Between the two stacked bays of a delivery robot lies this shelf, which carries the upper bay with its 10 kg load on a rubber foot at (70, 0). Positions are x toward the doors and y sideways, from the robot's centre. Four 20 mm square uprights run through at x 150 and −118, y ±171. Posts with M4 ends support it from below at (199, 175.5), (196, −190) and (−95, ±165). Both doors turn in one bush of 12 mm seat at (187, 195.5). The shut doors begin at x 206, the side walls at y ±182, or ±207 ahead of x 165. The rear skins' inner face is at x −227, with M4 screws at y ±55 and ±75, 13 mm below the shelf's underside. A 32 mm cable grommet sits at (−146, 75), camera feet at (−167, ±22), and a screwdriver must pass at (108, ±163) and (−57, ±163). Make 2,000 a year.

Mass this high makes the robot easier to tip, so I use 3 mm aluminium 5052-H32: about 1.2 kg, where steel would be 3.6 kg. The alloy bends well, and anodising protects it. Taken as a beam 340 mm long and 400 mm wide, it sags about 1.3 mm under 100 N at mid-span.

The outline is laser cut. Notches of 20.4 mm let the uprights run through in one piece. The front stops at x 205, just behind the doors, and widens into two ears there, one for the hinge bush and one for a post. The bush seat is reamed, because both doors hang on its position.

Two flanges, each 36 mm wide, fold down at the rear. Each has two nuts, so it holds the cover and the edge of a side skin together. Four 12 mm holes pass the screwdriver.

CAD program (build123d, mm):

```python
"""Shelf."""

import math
from build123d import *

SIDES = (1, -1)
WALL = 3
SEAM = 1
CLEAR = {3: 3.4, 4: 4.5, 5: 5.5, 6: 6.6, 8: 9}  # ISO 273 clearance holes
CLINCH = {3: (4.2, 6.3, 1.5), 4: (5.4, 7.9, 2), 6: (8.7, 11, 4)}  # clinch nuts: hole, body, height
NUT = {m: sizes[0] for m, sizes in CLINCH.items()}
SHELL_X0 = -230
SHELL_R = 100
COVER_SCREW_Y = 55
EDGE_SCREW_Y = 75
COVER_SCREW_Z = (578, 833)
COVER_SCREWS = [(0, 354), *((s * COVER_SCREW_Y, z) for z in COVER_SCREW_Z for s in SIDES)]
FRAME_Y = 210
DOOR_X = 230
DOOR_R = 56
HINGE = (187, 195.5)
PLATE_T = 3
NECK_ROWS = [(120, 150), (-45, 42)]
BAR_SCREW = (-12, 163)
BAR_SCREWS = [(x + BAR_SCREW[0], s * BAR_SCREW[1]) for x, _ in NECK_ROWS for s in SIDES]
SHELF_Z = 591
SHELF_T = 3
TOP_PLATE_Z = 851.5
SHELF_TOP = SHELF_Z + SHELF_T
TOP_PLATE_TOP = TOP_PLATE_Z + PLATE_T
UPRIGHT, UPRIGHT_X, UPRIGHT_Y = 20, (150, -118), 171
UPRIGHTS = [(x, s * UPRIGHT_Y) for x in UPRIGHT_X for s in SIDES]
DOOR_STOP = (199, 175.5)
SHELF_EDGE, SHELF_POSTS = 205, [DOOR_STOP, (196, -190), (-95, 165), (-95, -165)]  # the edge lies behind the doors' lips
BUSH_SEAT = 12
TRUNK = (-146, 75)
GROMMET_D = 32
CAMERA_AT = [(177, 0, TOP_PLATE_TOP), (-179, 0, SHELF_TOP)]
AFT = (-1, 0, 0)


def rounded(plane, points, radius=0):
    """A polygon with one radius for all corners, or a radius for each."""
    radii = radius if isinstance(radius, (list, tuple)) else [radius] * len(points)
    turn = sum(a[0] * b[1] - b[0] * a[1] for a, b in zip(points, [*points[1:], points[0]]))
    with BuildSketch(plane) as sketch:
        Polygon(*(points if turn > 0 else points[::-1]), align=None)
        for point, r in zip(points, radii):
            if r:
                fillet(sketch.vertices().sort_by_distance((*point, 0))[0], r)
    return sketch.sketch


def corners(u0, u1, v0, v1):
    return [(u0, v0), (u1, v0), (u1, v1), (u0, v1)]


def both_sides(points):
    return [*points, *((x, -y) for x, y in points[::-1])]


def level(z):
    return Plane.XY.offset(z)


def end_view(x):
    """A sketch plane with y and z as its coordinates; it faces +X."""
    return Plane.YZ.offset(x)


def prism(plane, points, depth, radius=0, mode=Mode.ADD):
    return extrude(rounded(plane, points, radius), amount=depth, dir=plane.z_dir, mode=mode)


def block(x0, x1, y0, y1, z0, z1, radius=0, mode=Mode.ADD):
    return prism(level(z0), corners(x0, x1, y0, y1), z1 - z0, radius, mode)


def pins(plane, points, d, height, mode=Mode.ADD):
    with BuildSketch(plane) as sketch:
        with Locations(*points):
            Circle(d / 2)
    return extrude(sketch.sketch, amount=height, dir=plane.z_dir, mode=mode)


def bores(plane, points, d, depth):
    pins(plane, points, d, depth, Mode.SUBTRACT)


def seat(point, way):
    """The place of a screw head or a panel part that faces that way."""
    return Plane(point, z_dir=way).location


def drill(seats, d, depth, start=-1):
    """Holes under screw heads, from start to depth below each seat."""
    add([place * Solid.make_cylinder(d / 2, depth - start, level(-depth)) for place in seats], mode=Mode.SUBTRACT)


def fold(root, out, width, t, leg, angle=90, up=(0, 0, 1)):
    """A flange on a sheet's edge, inside radius t. root: where the bend begins, on the underside; a negative angle folds down."""
    way, a = math.copysign(1, angle), math.radians(abs(angle))

    def point(r, turn, run=0):
        return (r * math.sin(turn) + run * math.cos(turn), t / 2 + way * (1.5 * t - r * math.cos(turn) + run * math.sin(turn)))

    plane = Plane(root, x_dir=out, z_dir=Vector(out).cross(Vector(up)))
    with BuildSketch(plane) as section:
        with BuildLine():
            for r in (t, 2 * t):
                ThreePointArc(point(r, 0), point(r, a / 2), point(r, a))
            Line(point(t, 0), point(2 * t, 0))
            Polyline(point(t, a), point(t, a, leg), point(2 * t, a, leg), point(2 * t, a))
        make_face()
    extrude(section.sketch, amount=width / 2, both=True)


EDGE_SEATS = [seat((SHELL_X0, s * EDGE_SCREW_Y, z), AFT) for z in COVER_SCREW_Z for s in SIDES]
COVER_SEATS = [seat((SHELL_X0, y, z), (-1, 0, 0)) for y, z in COVER_SCREWS]
CAMERA_FEET = [(-12, s * 22) for s in SIDES]


def pierce(t, sizes):
    for d, points in sizes.items():
        bores(Plane.XY, points, d, t)


def level_plate(t):
    """The outline that body floor, shelf and top plate share."""
    half, rear, gap = UPRIGHT_Y + UPRIGHT / 2, SHELL_X0 + WALL + 2 * t, WALL + SEAM
    radii = [DOOR_R - gap, 3, 1.5, SHELL_R - WALL - 2 * t]
    prism(Plane.XY, both_sides([(DOOR_X - gap, FRAME_Y - gap), (165, FRAME_Y - gap), (165, half), (rear, half)]), t, radii + radii[::-1])
    pierce(t, {GROMMET_D: [TRUNK], BUSH_SEAT: [HINGE]})
    return rear


DRIVER_D = 12  # the body's four screws are driven through the top plate and the shelf


def camera_feet(n):
    return [(CAMERA_AT[n][0] + SIDES[n] * x, y) for x, y in CAMERA_FEET]


t, half = SHELF_T, UPRIGHT / 2 + 0.2
with BuildPart() as shelf:
    rear = level_plate(t)
    split(bisect_by=end_view(SHELF_EDGE), keep=Keep.BOTTOM)
    for x, y in UPRIGHTS:
        block(x - half, x + half, y - half, y + half, 0, t, mode=Mode.SUBTRACT)
    for s in SIDES:
        fold((rear, s * (COVER_SCREW_Y + EDGE_SCREW_Y) / 2, 0), AFT, EDGE_SCREW_Y - COVER_SCREW_Y + 16, t, 19, -90)
    drill([Pos(Z=-SHELF_Z) * place for place in COVER_SEATS[1:3] + EDGE_SEATS[:2]], NUT[4], 8)
    pierce(t, {CLEAR[4]: SHELF_POSTS, NUT[4]: camera_feet(1), DRIVER_D: BAR_SCREWS})

result = shelf.part
```
